- Cover of a bench balance. Datum: pan axis, bench at z 0, front at -y; mm.
- Base: its rim shows below an edge that arches from z 17.5 (y -178) to 42.5 (y 60). Seats with 4 mm holes, open from below, at (±76, -160, z 28) and (±76, 60, z 54).
- Display board: parallel to a panel sloped 18° through (y -134.5, z 55.4), 11.45 under it. From that point, holes at (±42, 22.5) and (±26.5, -37.5); view 88 x 27, through a 0.8 pane, with a 0.3 film round it; keys at ±13.25 and ±39.75, 37.5 down.
- Level vial: 15 across, top at z 45, at (66, -132.5); seen through a pane 11.3 across and 0.8 thick, glued into the cover.
- Earthed plate, 180 across with a 26 mm hole in its middle, lies on top; its pillars end at z 71.5, x ±76.
- Weighed hub, up to 14 across, passes down the axis without touching; its ribs reach down to z 80.5. Both sink 0.5.
- Inner guard reaches z 70.8.
- Spills, ethanol wiping. 4,000 a year.

At 4,000 a year this shape is a moulding. ABS takes wiping and gives a clean visible face. The wall is 2.5 mm and the sides have 3.5° of draft.

The round collar's top is at z 74. Its 2.5 mm wall rests on the pillars at 71.5, so the earthed plate clamps straight through it, and the guard keeps 0.7 mm of air.

Nothing may touch the hub, so a chimney surrounds it with about 2 mm of air. It ends at z 78.5, which is 4.5 mm over the collar and 2 mm under the ribs, so a spill runs off outside.

Four bosses reach down to the base's seats, with cored holes for self-tapping screws from below. The display's bosses stand upright, along the mould's pull, and end parallel to the panel. Their 1.75 mm pilots run 18° off the pull, so they are drilled afterwards.

The panel has a 0.7 mm recess for a film, a rebate for a window and four 18.5 mm key openings. A stepped well shows the vial, and the pane glued all round on its ledge at z 47 keeps spills out.

The model, in CadQuery:

```python
"""Top housing."""

import cadquery as cq
from math import cos, radians, sin, tan

WALL, DRAFT, SKIRT_Z = 2.5, 3.5, 17.5
INSIDE_R, INSIDE_CORNER = WALL / 2, 1.5  # under the roof, and between the upright walls
TOP_OUTLINE = (100.5, -178.5, -201), (100.5, 102, 116)
SKIRT = [(-178, SKIRT_Z), (-130, 25), (-94, 30.5), (-57, 35.5), (-20, 39.5), (20, 42), (60, 42.5), (120, 41.5)]  # y, z of its lower edge
ROOF = [(5.5, -92, 66.5), (4.3, -75, 67.8), (2.4, -45, 68.8), (1.2, -15, 69.3), (0.8, 30, 69.8), (0.8, 120, 68.5)]  # crown, y, z behind the panel
ROOF_HALF, EDGE_CHAMFER = 96, 3
COLLAR_R, COLLAR_TOP, COLLAR_DRAFT = 91.3, 74, 5
CHIMNEY_R, CHIMNEY_TOP = 9, 78.5  # keeps spills out of the gap round the hub
PLATE_SCREWS = [(-76, 0), (76, 0)]
CASE_SCREWS = [(s * 76, y, z) for y, z in ((-160, 28), (60, 54)) for s in (-1, 1)]  # z: where the housing sits on the base
SLOPE, CROWN_R, PANEL_Y, PANEL_Z = 18, 750, -134.5, 55.4
PANEL = cq.Plane((0, PANEL_Y, PANEL_Z), (1, 0, 0), (0, -sin(radians(SLOPE)), cos(radians(SLOPE))))
RECESS = 0.7
FILM_GAP = 0.5
OVERLAY_TOP, OVERLAY_CORNER, OVERLAY_APEX, OVERLAY_R = (86.5, 26.5), (88.3, -43.3), -61, 3
WINDOW_W, WINDOW_H, PANE_T, PANE_LAP = 88, 27, 0.8, 3.5  # the pane under the film
KEY_D = 17.5
KEY_PITCH = 26.5
KEY_V = -37.5
KEY_X = [(k - 1.5) * KEY_PITCH for k in range(4)]
WELL = (66, -132.5)
WELL_D = 11.5
WELL_RING = 14.5
WELL_Z = 47
WELL_LEDGE = 1.5
WELL_SIGHT = 8.5
DISPLAY_N = -11.45
DISPLAY_SCREWS = [(s * x, v) for x, v in ((42, 22.5), (KEY_PITCH, KEY_V)) for s in (-1, 1)]
DISPLAY_PILOT, DISPLAY_PILOT_DEPTH = 1.75, 7


def post(at, root, tip, r, draft=1.0):
    """A round boss or core pin of radius r at its tip, which widens toward its root."""
    wide = r + abs(tip - root) * tan(radians(draft))
    return cq.Solid.makeCone(wide, r, abs(tip - root), cq.Vector(at[0], at[1], root), cq.Vector(0, 0, tip - root))


def outline(front, rear, z, inset=0.0, corner=1.0):
    """The plan of a housing at height z: straight sides, bowed front and rear."""
    (a, ya, nose), (b, yb, tail) = front, rear
    plan = (
        cq.Workplane("XY", origin=(0, 0, z))
        .moveTo(inset - a, ya + 0.65 * inset)
        .threePointArc((0, nose + inset), (a - inset, ya + 0.65 * inset))
        .lineTo(b - inset, yb - 0.75 * inset)
        .threePointArc((0, tail - inset), (inset - b, yb - 0.75 * inset))
        .close()
        .val()
    )
    return plan.fillet2D(corner, plan.Vertices())


def below_skirt():
    """All that lies under the top housing's arched edge."""
    return (
        cq.Workplane("YZ")
        .spline(SKIRT)
        .lineTo(260, SKIRT[-1][1])
        .lineTo(260, -60)
        .lineTo(-260, -60)
        .lineTo(-260, SKIRT_Z)
        .close()
        .extrude(180, both=True)
    )


def roof(drop):
    """All that lies under the crowned top, which has chamfered sides where drop is 0."""
    rise, crown = tan(radians(SLOPE)), ROOF_HALF**2 / (2 * CROWN_R * cos(radians(SLOPE)))
    ramp = cq.Edge.makeLine(*[cq.Vector(crown, y, PANEL_Z + rise * (y - PANEL_Y)) for y in (-206, -112)])
    back = cq.Edge.makeSpline(
        [ramp.endPoint(), *[cq.Vector(*p) for p in ROOF]],
        tangents=[ramp.tangentAt(1), cq.Vector(0, 1, -0.04)],
    )
    spine = cq.Wire.assembleEdges([ramp, back])
    sections = []
    for k in range(31):
        sag, y, z = spine.positionAt(k / 30).toTuple()
        x = TOP_OUTLINE[0][0] - (z - sag - SKIRT_Z) * tan(radians(DRAFT)) - EDGE_CHAMFER * min(1, (150 - y) / 190) + (10 if drop else 0)
        edge = z - drop - sag * (x / ROOF_HALF) ** 2
        corners = [
            cq.Vector(*p)
            for p in [(x, y, edge), (x + 8, y, edge - 6), (x + 8, y, 0), (-x - 8, y, 0), (-x - 8, y, edge - 6), (-x, y, edge)]
        ]
        arc = cq.Edge.makeThreePointArc(corners[-1], cq.Vector(0, y, z - drop), corners[0])
        sections.append(cq.Wire.assembleEdges([*cq.Wire.makePolygon(corners).Edges(), arc]))
    return cq.Solid.makeLoft(sections)


def top_form(inset=0.0):
    """The top housing as a full body; with an inset, the room inside it."""
    plans = [
        outline(*TOP_OUTLINE, z, inset + (z - SKIRT_Z) * tan(radians(DRAFT)), INSIDE_CORNER if inset else 1)
        for z in (5, COLLAR_TOP)
    ]
    form = (
        cq.Workplane(obj=cq.Solid.makeLoft(plans, True))
        .intersect(cq.Workplane(obj=roof(1.15 * inset)))
        .union(cq.Workplane(obj=post((0, 0), 55, COLLAR_TOP - inset, COLLAR_R - 0.9 * inset, COLLAR_DRAFT)))
    )
    if inset:
        ceilings = form.faces().filter(lambda face: face.normalAt().z > 0.5).vals()
        form = form.newObject([e for ceiling in ceilings for e in ceiling.outerWire().Edges()]).fillet(INSIDE_R)
    return form


def crown_form(depth):
    """What lies more than depth under the panel's face, in the panel's frame."""
    return (
        cq.Workplane("XZ")
        .center(0, -CROWN_R)
        .circle(CROWN_R - depth)
        .extrude(80, both=True)
        .intersect(cq.Workplane("XY").box(210, 160, 50))
    )


def on_panel(x, v, n=0.0):
    """The point on the crowned panel, or n over it."""
    return PANEL.toWorldCoords((x, v, n - x * x / (2 * CROWN_R)))


def panel_pocket(right, apex, depth, r):
    """A pocket with upright walls under the crowned face: right is its upper and lower right corner, apex the v of the middle of its upper and lower edge."""
    flat = lambda x, v: on_panel(x, v, -depth / 2).toTuple()[:2]
    (xa, va), (xb, vb) = right
    return (
        cq.Workplane("XY", origin=(0, 0, 25))
        .moveTo(*flat(xa, va))
        .threePointArc(flat(0, apex[0]), flat(-xa, va))
        .lineTo(*flat(-xb, vb))
        .threePointArc(flat(0, apex[1]), flat(xb, vb))
        .close()
        .extrude(41)
        .edges("|Z")
        .edges(">Y")
        .fillet(r)
        .cut(cq.Workplane(obj=crown_form(depth).val().moved(cq.Location(PANEL))))
    )


def top_pins():
    """The well's stepped bore and the holes for the screen plate's screws, which open upward."""
    return [post(WELL, 60, WELL_Z, WELL_D / 2), post(WELL, WELL_Z, WELL_Z - WELL_LEDGE, WELL_SIGHT / 2), *[post(p, COLLAR_TOP + 1, COLLAR_TOP - WALL, 2) for p in PLATE_SCREWS]]


display_plane = cq.Workplane(PANEL).workplane(offset=DISPLAY_N)

# inside
fittings = cq.Workplane(obj=post(WELL, 60, WELL_Z - WELL_LEDGE, WELL_D / 2 + 1.8))
for p in CASE_SCREWS:
    fittings = fittings.union(cq.Workplane(obj=post(p, 72, p[2], 3.6, 0.7)))
over_display = display_plane.box(300, 300, 60, centered=(True, True, False))
for x, v in DISPLAY_SCREWS:
    foot = PANEL.toWorldCoords((x, v, DISPLAY_N + 3))
    fittings = fittings.union(
        cq.Workplane("XY", origin=(foot.x, foot.y, foot.z - 6))
        .slot2D(7, 4.2, 90)
        .extrude(18, taper=-0.5)
        .intersect(over_display)
    )
fittings = fittings.intersect(top_form(0.8 * WALL))

(xa, va), (xb, vb) = OVERLAY_TOP, OVERLAY_CORNER
recess = panel_pocket(
    [(xa + FILM_GAP, va + FILM_GAP), (xb + FILM_GAP, vb - FILM_GAP)],
    (va + FILM_GAP, OVERLAY_APEX - FILM_GAP),
    RECESS,
    OVERLAY_R,
).cut(cq.Workplane(obj=post(WELL, 45, 60, WELL_RING / 2 - 0.1)))

top = (
    top_form()
    .cut(top_form(WALL))
    .cut(below_skirt())
    .union(fittings)
    .union(cq.Workplane(obj=post((0, 0), COLLAR_TOP - 1, CHIMNEY_TOP, CHIMNEY_R + WALL)))
    .cut(recess)
)
for lap, depth in ((PANE_LAP + FILM_GAP, RECESS + PANE_T), (0.5, 4)):  # the pane's rebate, the opening
    x, v = WINDOW_W / 2 + lap, WINDOW_H / 2 + lap
    top = top.cut(panel_pocket([(x, v), (x, -v)], (v, -v), depth, 0.5))
top = top.cut(
    cq.Workplane("XY").pushPoints([on_panel(x, KEY_V, -RECESS) for x in KEY_X]).cylinder(16, KEY_D / 2 + 0.5)
)
for pin in [*top_pins(), post((0, 0), CHIMNEY_TOP + 1, COLLAR_TOP - 5, CHIMNEY_R - 0.1)]:
    top = top.cut(cq.Workplane(obj=pin))
for p in CASE_SCREWS:
    top = top.cut(cq.Workplane(obj=post(p, p[2], p[2] + 11, 1.35, 0.5)))
top = top.cut(display_plane.pushPoints(DISPLAY_SCREWS).circle(DISPLAY_PILOT / 2).extrude(DISPLAY_PILOT_DEPTH))

result = top
```
